This part closes the front of a servo motor and bolts it to the machine. Distances run back from the mounting face.

- Machine: 60 mm square face, 50 h7 pilot 3 high, four M4 screws on a 70 mm circle, with 7 mm heads on the motor's side.
- Motor frame: starts at 7.5; bore 56, 2.8 deep, sealed by a 54 x 1 O-ring. M3 threads at (26.5, -16.5), (16.5, 26.5), (-26.5, 16.5) and (-16.5, -26.5), seen from the shaft's end, take M3 x 10 button screws, heads 5.7 x 1.65, which must lie below the face.
- Bearing: 35 outside, from 5.7 to 16.7. It must slide. A wave washer, 28 x 34.5 and 1 high when fitted, pushes it rearward with 110 N.
- Shaft: 15 diameter. Windings start at 17.5.

Loads are 312 N radial at the bearing and 3.67 N m. Metal reaches about 110 °C. We need 20,000 a year.

At 20,000 a year a die-cast A380 blank pays, with the locating surfaces turned afterwards. The bearing bore is 35.02 mm, so the outer ring can float. It supports 8.6 mm of the ring's width, which puts 312/(35 × 8.6) = 1 MPa on the seat. The seat's solid floor takes the wave washer. Inside that a lip 1.2 mm thick closes in on the shaft, and its 19 mm hole clears it by 2 mm.

The rear spigot is 55.96 mm for the 56 mm bore. Its O-ring groove is 54.4 mm across, which leaves 0.8 mm for the 1 mm cord, a 20 % squeeze.

The screw pockets are 2.7 mm deep, so the heads lie 1 mm below the face. They leave 4.8 mm of metal under the head and 5.2 mm of thread in the frame. Between bearing boss and spigot the casting is cored out with 4° draft, to avoid a thick mass there, and four ribs tie the boss to the rim.

The part in CadQuery (millimetres):

```python
"""Flange. z is 0 at the mounting face and plus toward the shaft's end, so distances back from the face are negative."""

import math
import cadquery as cq

SQUARE = 60
SHOULDER = 20  # from the axis to the flank of a corner flute
SHOULDER_R = 2
FLUTE_R = 5
SCREW_OUT, SCREW_ASIDE = 26.5, 16.5  # the body screws stand in the shoulders, in a pinwheel
TIE_SCREWS = [(-SCREW_OUT, SCREW_ASIDE), (-SCREW_ASIDE, -SCREW_OUT), (SCREW_OUT, -SCREW_ASIDE), (SCREW_ASIDE, SCREW_OUT)]
M3_CLEAR = 3.4
LEAD_IN = 0.3
FRAME_FRONT = -7.5
SPIGOT_D = 55.96
SPIGOT_L = 2.5
SEAL_GROOVE_D, SEAL_GROOVE_W = 54.4, 1.3
FLANGE_T, FLANGE_R, FLANGE_DRAFT, EAR_BLEND = 6.5, 4, 1.5, 0.8
PILOT_D, PILOT_H = 50, 3
MOUNT_PCD, MOUNT_D = 70, 4.5
RECESS_D, RECESS_FLOOR = 28, -3.5
POCKET_W, POCKET_DEPTH = 6.4, 2.7
CORE_DRAFT = 4
SHAFT_HOLE_D = 19
BOSS_D, BOSS_END, SEAT_FLOOR = 41, -14.8, -4.7
FLANGE_ROOM_D, FLANGE_ROOM_FLOOR = 51.6, -2.5
RIB_T = 2
FRONT_SEAT_D = 35.02


def polar(radius, degrees):
    return radius * math.cos(math.radians(degrees)), radius * math.sin(math.radians(degrees))


def tan(degrees):
    return math.tan(math.radians(degrees))


def level(z):
    return cq.Workplane("XY", origin=(0, 0, z))


def turned(points):
    """A turned body; the points of its closed outline are radius and z."""
    return cq.Workplane("XZ").polyline(points).close().revolve(360, (0, 0, 0), (0, 1, 0))


def fluted(inset=0):
    """The body's section: a square with a flute in each corner, for the mounting screws' key."""
    a, b = SQUARE / 2 - inset, SHOULDER - inset
    corners = [(a, b), (b, b), (b, a), (-b, a), (-b, b), (-a, b),
               (-a, -b), (-b, -b), (-b, -a), (b, -a), (b, -b), (a, -b)]
    outer = ">X or <X or >Y or <Y"
    return (
        cq.Sketch()
        .polygon(corners + corners[:1])
        .vertices(f"not ({outer})")
        .fillet(FLUTE_R + inset)
        .reset()
        .vertices(outer)
        .fillet(SHOULDER_R - inset)
        .reset()
    )


def spigot(z, way):
    """Radius and z up the outside of a spigot that stands on the face at z."""
    r, groove = SPIGOT_D / 2, SEAL_GROOVE_D / 2
    steps = [(groove, 0), (groove, SEAL_GROOVE_W), (r, SEAL_GROOVE_W), (r, SPIGOT_L - LEAD_IN), (r - LEAD_IN, SPIGOT_L)]
    return [(radius, z + way * height) for radius, height in steps]


MOUNT_HOLES = [polar(MOUNT_PCD / 2, 45 + 90 * k) for k in range(4)]


def flange_room():
    """The cored ring between bearing boss and spigot, with its ribs left standing."""
    mouth = FRAME_FRONT - SPIGOT_L
    outer, inner = FLANGE_ROOM_D / 2, BOSS_D / 2
    room = turned([(inner, BOSS_END), (outer, BOSS_END), (outer, mouth),
                   (outer - (FLANGE_ROOM_FLOOR - mouth) * tan(CORE_DRAFT), FLANGE_ROOM_FLOOR),
                   (inner + (FLANGE_ROOM_FLOOR - BOSS_END) * tan(CORE_DRAFT), FLANGE_ROOM_FLOOR)])
    ribs = (
        level(FLANGE_ROOM_FLOOR)
        .polarArray((outer + inner) / 2, 0, 360, 4)
        .rect(10, RIB_T + 0.6)
        .extrude(-4, taper=CORE_DRAFT)
    )
    return room.edges(">Z").fillet(1).cut(ribs)


def flange_pockets():
    """Round-ended pockets at the flange screws, open to the nearest side."""
    pockets = cq.Workplane("XY")
    for k, (x, y) in enumerate(TIE_SCREWS):
        out = polar(3, 180 + 90 * k)
        pockets = pockets.add(
            level(-POCKET_DEPTH)
            .center(x + out[0], y + out[1])
            .slot2D(6 + POCKET_W, POCKET_W, 90 * k)
            .extrude(POCKET_DEPTH + 1, taper=-CORE_DRAFT)
        )
    return pockets.combine()


def flange_plate(stock=0):
    """The square plate, and behind it a step of the body's section that blends into the ears. stock lies on both faces until they are turned."""
    base = level(-FLANGE_T)
    square = cq.Sketch().rect(SQUARE, SQUARE).vertices().fillet(FLANGE_R).reset()
    step = level(-FLANGE_T).placeSketch(fluted(0.1)).extrude(FRAME_FRONT + FLANGE_T - stock, taper=CORE_DRAFT)
    step_root = cq.selectors.BoxSelector(
        (-SQUARE / 2, -SQUARE / 2, -FLANGE_T - 0.1), (SQUARE / 2, SQUARE / 2, -FLANGE_T + 0.1), boundingbox=True
    )
    outline = (
        level(-FLANGE_T)
        .placeSketch(square)
        .extrude(FLANGE_T + stock, taper=FLANGE_DRAFT)
        .union(level(-FLANGE_T).placeSketch(square).extrude(-FLANGE_T, taper=CORE_DRAFT))
    )
    return (
        base.circle(SQUARE)
        .extrude(FLANGE_T + stock)
        .union(step)
        .edges(step_root)
        .fillet(EAR_BLEND)
        .intersect(outline)
    )


bore, end = FRONT_SEAT_D / 2, FRAME_FRONT - SPIGOT_L
flange = (
    flange_plate()
    .union(turned([(0, 0), (PILOT_D / 2, 0), (PILOT_D / 2, PILOT_H - LEAD_IN), (PILOT_D / 2 - LEAD_IN, PILOT_H), (0, PILOT_H)]))
    .union(turned([(0, FRAME_FRONT), *spigot(FRAME_FRONT, -1), (FLANGE_ROOM_D / 2 - 1, end), (FLANGE_ROOM_D / 2 - 1, BOSS_END), (0, BOSS_END)]))
    .cut(flange_room())
    .cut(turned([(0, PILOT_H), (RECESS_D / 2 + LEAD_IN, PILOT_H), (RECESS_D / 2, PILOT_H - LEAD_IN), (RECESS_D / 2, RECESS_FLOOR),
                 (SHAFT_HOLE_D / 2, RECESS_FLOOR), (SHAFT_HOLE_D / 2, SEAT_FLOOR), (bore, SEAT_FLOOR),
                 (bore, BOSS_END + 0.5), (bore + 0.5, BOSS_END), (0, BOSS_END)]))
    .cut(flange_pockets())
    .copyWorkplane(level(0))
    .pushPoints(MOUNT_HOLES)
    .cskHole(MOUNT_D, MOUNT_D + 0.4, 90)
    .copyWorkplane(level(0))
    .pushPoints(TIE_SCREWS)
    .hole(M3_CLEAR)
)

result = flange
```
